Each arm of a small robot has three links that start at a servo: upper arm, forearm and hand. The same piece should begin all three, so 120 are needed a year.

Measured from the servo's axis and middle:
- The horn is 22 mm across, its face at 20.5 mm, with four M2 threads on a 16 mm circle.
- On the far side stands a bush 8 mm across, from 19.5 mm to a flange at 24.5 mm.
- The servo's case, with its screw tabs, reaches 15.8 mm to each side of the axis. The link swings up to 105 degrees from pointing straight away from the case.
- The next piece is bolted to the end with M2 screws, on a 16 x 16 mm square or on a 16 mm circle, with nuts or heads on this side. It has a spigot 6.8 mm across and 1.3 mm high, with one flat, or two at right angles.
- Stall torque is 1.5 N m. Up to two flat leads pass on the horn's side.
- Keep the arm short: every millimetre loads the shoulder.

The length is the main choice, and the swing settles it. I put the base's outer face 26 mm from the axis, with ribs 5.5 mm high along both edges of a 25.6 mm wide base. At 105 degrees a rib's inner edge is 20.5 x cos 15° - 12.8 x sin 15° = 16.5 mm from the case's middle, and the tabs reach 15.8 mm. A noticeably shorter fork would strike them.

Two arms, 3.5 mm thick, hold horn and bush, so sideways moments don't tilt the servo's output. The four horn holes are drilled to 2.2 mm in a jig, to let the screws' shanks carry the torque.

The base has pockets 4.3 mm across flats over a 2 mm web, on both patterns. Each takes a screw's head or a nut, so one piece suits all three links. A flatted hole, 7 mm across, takes the spigot.

A tie bridge stands 15 mm from the axis in the horn's arm. The fork is sintered in PA12: one file, no mould.

The part in FreeCAD (millimetres):

```python
"""Short fork."""

import math
import FreeCAD as App
import Part
from FreeCAD import Vector

M2_HOLE = 2.3
M2_SEAT = 4.4
M2_POCKET = 4.3  # across flats, for a screw's head or a nut
CRUSH_FLATS, CRUSH_D, CRUSH_H = 3.6, 1, 1.2  # three ribs in a nut's pocket; the nut, 4 across, crushes each by 0.2
GRID = 8  # Bioloid hole grid
WEB = 2  # plastic under each M2 head and nut
CROSS = [(GRID, 0), (0, GRID), (-GRID, 0), (0, -GRID)]  # Dynamixel horn: M2 on a circle of 16
LEAD_IN = 0.5
HORN_PILOT = 2.1
SPIGOT_D = 6.8
SPIGOT_FLAT = 0.8
SPIGOT_PLAY = 0.2
SPIGOT_HOLE = SPIGOT_D + SPIGOT_PLAY
BRIDGE_W = 4
BRIDGE_T = 2
TIE_WAY = (3.2, 1.6)
NEAR_TIE = 15
WINDOW = 8
BUSH_CHAMFER = 0.3
FORK_GAP = 20.5
ARM_T = 3.5
ARM_R = 11.5
FORK_BORE = 8.3
HORN_SEAT = 1.4
RING_D = 6.2
RING_H = 0.3
SIDE_HOLE = 1.8
CRADLE_R, CRADLE_H, CRADLE_ARC = (11.1, 12.3), 0.8, 110  # the horn's rim stops in it
BOSS_D, BOSS_H, RIB_INSIDE, RIB, TIE_BAR, TIE_SLOT = 6.8, 1.6, 10.8, 5.5, 4.5, 2
SHORT_REACH = 26
SHORT_W = 25.6
BEVEL = (5, 5.5)
RIB_R = 4

X, Y, Z = Vector(1, 0, 0), Vector(0, 1, 0), Vector(0, 0, 1)


def outline(corners):
    return Part.Face(Part.makePolygon(corners + corners[:1]))


def cylinders(points, d, way):
    return [Part.makeCylinder(d / 2, way.Length, point, way) for point in points]


def hexagons(points, flats, way):
    """Hexagons across x, with a corner towards z."""
    radius = flats / 2 / math.cos(math.radians(30))
    turns = [math.radians(30 + 60 * k) for k in range(6)]
    return [outline([p + Vector(0, radius * math.cos(a), radius * math.sin(a)) for a in turns]).extrude(way) for p in points]


def boxes(points, size, depth):
    """Boxes from the points towards -x; the size is along y and z."""
    return [Part.makeBox(depth, size[0], size[1], p - Vector(depth, size[0] / 2, size[1] / 2)) for p in points]


def level(z, points):
    return [Vector(x, y, z) for x, y in points]


def side(x, points):
    return [Vector(x, y, z) for y, z in points]


def flatted(x, d, depth):
    """A round with a flat towards +y."""
    flat = Part.makeBox(depth + 2, d, 2 * d, Vector(x - depth - 1, d / 2 - SPIGOT_FLAT, -d))
    return Part.makeCylinder(d / 2, depth, Vector(x, 0, 0), -X).cut(flat)


def crush_ribs(x, points):
    """A rib on every other flat of each nut's pocket."""
    radius = (CRUSH_FLATS + CRUSH_D) / 2
    turns = [math.radians(a) for a in (60, 180, 300)]
    centres = [(y + radius * math.cos(a), z + radius * math.sin(a)) for y, z in points for a in turns]
    return cylinders(side(x, centres), CRUSH_D, X * -CRUSH_H)


def tie_way(x, z, depth):
    """Two slots, and the room behind the bridge between them. The bridge's face is at z; the leads run along x."""
    length, width = TIE_WAY[0], BRIDGE_W + 2 * TIE_WAY[1]
    cutter = Part.makeBox(length, width, depth, Vector(x - length / 2, -width / 2, z - depth))
    bridge = Part.makeBox(length, BRIDGE_W, BRIDGE_T, Vector(x - length / 2, -BRIDGE_W / 2, z - BRIDGE_T))
    return cutter.cut(bridge)


def tangent_point(point, turn):
    """Where a line from the point touches the round end of a fork's arm."""
    angle = math.atan2(point[1], point[0]) + turn * math.acos(ARM_R / math.hypot(*point))
    return ARM_R * math.cos(angle), ARM_R * math.sin(angle)


def arm_outline(corners, z):
    """The corners run clockwise, from the round end and back to it."""
    points = level(z, [tangent_point(corners[0], 1), *corners, tangent_point(corners[-1], -1)])
    end = Part.Arc(points[-1], Vector(-ARM_R, 0, z), points[0]).toShape()
    return Part.Face(Part.Wire(Part.makePolygon(points).Edges + [end]))


def u_section(reach, half, bevel, width):
    """A fork seen along y, with bevelled corners at its base; it goes width each way."""
    corners = [(-20, -half), (reach - bevel[0], -half), (reach, bevel[1] - half), (reach, half - bevel[1]), (reach - bevel[0], half), (-20, half)]
    return outline([Vector(x, -width, z) for x, z in corners]).extrude(Y * (2 * width))


def rib_room(way, reach, half):
    """The room between a rib and the arms, with a radius in each corner."""
    start = RIB_INSIDE if way > 0 else -RIB_INSIDE - 30
    room = Part.makeBox(reach + 20, 30, 2 * half, Vector(-20, start, -half))
    corners = [e for e in room.Edges if e.BoundBox.XMin > reach - 0.01 and e.BoundBox.YLength > 1]
    return room.makeFillet(RIB_R, corners)


def arc_section(points, start, arc):
    """A section, given as radius and z, turned about the z axis from the start angle."""
    section = outline([Vector(r, 0, z) for r, z in points])
    return section.revolve(Vector(0, 0, 0), Z, arc).rotated(Vector(0, 0, 0), Z, start)


def cradle(z):
    """An arc on the inside of the horn's arm, on the side of the base."""
    inner, outer = CRADLE_R
    return arc_section([(inner, z - CRADLE_H), (outer, z - CRADLE_H), (outer, z), (inner, z)], -CRADLE_ARC / 2, CRADLE_ARC)


def arm_lead_in(corners, z):
    """A chamfer round the inner edge of an arm's end, so that the servo slides in."""
    first, last = tangent_point(corners[0], 1), tangent_point(corners[-1], -1)
    start, end = (math.degrees(math.atan2(y, x)) for x, y in (first, last))
    out = math.copysign(2 * LEAD_IN, z)
    return arc_section([(ARM_R - LEAD_IN, z), (ARM_R + LEAD_IN, z), (ARM_R + LEAD_IN, z + out)], start, (end - start) % 360)


def fork(corners, reach, side_holes, nuts, tie, gap=FORK_GAP, bevel=BEVEL, rows=2):
    """Two arms with the horn's holes, and a ribbed base with pockets on the grid; the horn's arm is the upper one."""
    outside, floor = gap + ARM_T, reach - WEB
    grid = [(y, GRID * k) for y in (-GRID, GRID) for k in range(-rows, rows + 1)] + [(0, z) for z in (-GRID, GRID)]
    gusset = bevel[0] - 1.5

    part = arm_outline(corners, -outside).extrude(Z * (2 * outside))
    part = part.common(u_section(reach, outside, bevel, 40))
    part = part.cut(u_section(floor, gap, (gusset, gusset), RIB_INSIDE))
    for way in (-1, 1):
        part = part.cut(rib_room(way, reach - RIB, gap))
    part = part.fuse(cylinders(side(floor, grid), BOSS_D, X * -BOSS_H)).removeSplitter()
    part = part.cut(hexagons(side(floor, grid), M2_POCKET, X * (-gusset - 1)))
    part = part.fuse(crush_ribs(floor, nuts)).removeSplitter()
    part = part.cut(cylinders(side(floor, grid), M2_HOLE, X * WEB))
    part = part.cut(flatted(reach, SPIGOT_HOLE, WEB + BOSS_H))

    # a cable window in each corner, and a slot for a cable tie beside it
    windows = side(floor, [(0, s * (gap + TIE_BAR / 2)) for s in (-1, 1)])
    part = part.cut(boxes(windows, (WINDOW + 0.5, 3 * TIE_BAR), bevel[0]))
    slots = side(reach, [(0, s * (gap - TIE_BAR - TIE_SLOT / 2)) for s in (-1, 1)])
    part = part.cut(boxes(slots, (WINDOW - 2, TIE_SLOT), WEB + gusset))

    for way in (-1, 1):
        part = part.fuse(cylinders(level(way * outside, CROSS), RING_D, Z * (way * RING_H))).removeSplitter()
        part = part.cut(cylinders(level(way * (outside - HORN_SEAT), CROSS), M2_SEAT, Z * (way * ARM_T)))
    part = part.cut(cylinders(level(-outside, CROSS), HORN_PILOT, Z * (2 * outside)))

    part = part.cut(Part.makeCylinder(FORK_BORE / 2, 2 * outside, Vector(0, 0, -outside)))
    for way in (-1, 1):
        part = part.cut(Part.makeCone(FORK_BORE / 2, FORK_BORE / 2 + BUSH_CHAMFER, BUSH_CHAMFER, Vector(0, 0, way * (outside - BUSH_CHAMFER)), Z * way))
    for way in (-1, 1):
        part = part.cut(arm_lead_in(corners, way * gap))
    for way in (-1, 1):
        part = part.cut(cylinders(level(way * outside, side_holes), SIDE_HOLE, Z * (-way * ARM_T)))
    part = part.cut(tie_way(tie, outside, ARM_T))
    return part.fuse(cradle(gap)).removeSplitter()


def straight_arm(start, reach, width):
    return [(start, width / 2), (reach, width / 2), (reach, -width / 2), (start, -width / 2)]


def side_holes(*steps):
    return [(GRID * k, y) for k in steps for y in (-GRID, GRID)]


result = fork(straight_arm(2 * GRID, SHORT_REACH, SHORT_W), SHORT_REACH, side_holes(2), CROSS, NEAR_TIE)
Part.show(result)
```
